Where the lead leaves a model car's servo, water must stay out and the cores must not chafe. Design the piece that fills this opening.

The lead is flat: three cores of 1.3 side by side, joined by a thin web. Origin: middle of the lead at the wall's inner face, x outward. The wall is 1.1 thick. Its notch is 5.8 wide at the bottom and narrows by 3° a side, from 1.9 below the lead to 1.9 above it. A flat cover closes the notch from below; its joint ring, 0.6 thick in a groove 0.44 deep, runs on across the notch and must seal against the piece there. Inside, a seat 8.0 wide leaves 1.5 in depth; outside, 5 mm is free for the piece and the turn of the lead.

The lead is threaded through before soldering, and the two go into the notch together from below. Expect splashes, grease, tugs on the lead, and -10 to 45 °C.

The opening is closed by squeezing something soft between notch, cover and cores. NBR does this and stands grease; it is moulded with a side core for the lead's way.

The neck fills the wall's 1.1 and measures 6.0 x 4.2. That is 0.4 higher than the notch, and wider by 0.2 at the bottom, 0.4 at mid-height and 0.6 at the top. As the cover closes, it presses the rubber onto the cores. The way through has the lead's own outline, web included, so no open corners remain between the cores.

A flange on each side of the wall, 7.6 wide, stops the grommet from being pulled out or pushed in. The inner one is 1.0 thick, within its seat. The outer one is 2.2 long and supports the lead where it bends. The underside is flat throughout, so the cover and its joint ring meet one plane.

The grommet holds the lead by friction alone, so a pull test must show how much it takes.

The model, in CadQuery:

```python
"""Grommet. Its origin is the middle of the lead, at the inner face of the wall. The notch squeezes its neck onto the three cores."""

import math
import cadquery as cq

LENGTH = 40.0
DRAFT = 0.5
SHUT_OFF = 3.0
COVER_Z = 2.0
TAB_Z = 27.2
MOTOR_ROOM = (37.4, 17.4, 22.1)
CORE_D, LEAD_Z, WEB_W = 1.3, 3.9, 0.6
NOTCH_W, NOTCH_H, GROMMET_LAP, GROMMET_INSIDE, GROMMET_NOSE, GROMMET_R, SQUEEZE = 5.8, 3.8, 0.9, 1.0, 2.2, 0.6, 0.4


def lean(height, angle=DRAFT):
    return height * math.tan(math.radians(angle))


def wall_x(z):
    """Inside and outside of the end wall at the lead."""
    return MOTOR_ROOM[0] / 2 - lean(z - COVER_Z), LENGTH / 2 - lean(TAB_Z - z)


def lead_section():
    return (
        cq.Sketch()
        .rect(2 * CORE_D, WEB_W)
        .push([(-CORE_D, 0), (0, 0), (CORE_D, 0)])
        .circle(CORE_D / 2)
        .reset()
        .clean()
    )


wall, low = wall_x(LEAD_Z)[1] - wall_x(LEAD_Z)[0], COVER_Z - LEAD_Z
neck_h, flange_h = NOTCH_H + SQUEEZE, NOTCH_H + GROMMET_LAP

grommet = (
    cq.Workplane("YZ")
    .center(0, low + neck_h / 2)
    .rect(NOTCH_W - 2 * lean(NOTCH_H / 2, SHUT_OFF) + SQUEEZE, neck_h)
    .extrude(wall)
)
for x, length in ((0, -GROMMET_INSIDE), (wall, GROMMET_NOSE)):
    flange = (
        cq.Workplane("YZ", origin=(x, 0, low + flange_h / 2))
        .rect(NOTCH_W + 2 * GROMMET_LAP, flange_h)
        .extrude(length)
        .edges("|X")
        .fillet(GROMMET_R)
    )
    grommet = grommet.union(flange)

lead = cq.Workplane("YZ").placeSketch(lead_section()).extrude(2 * GROMMET_NOSE, both=True)

result = grommet.cut(lead)
```
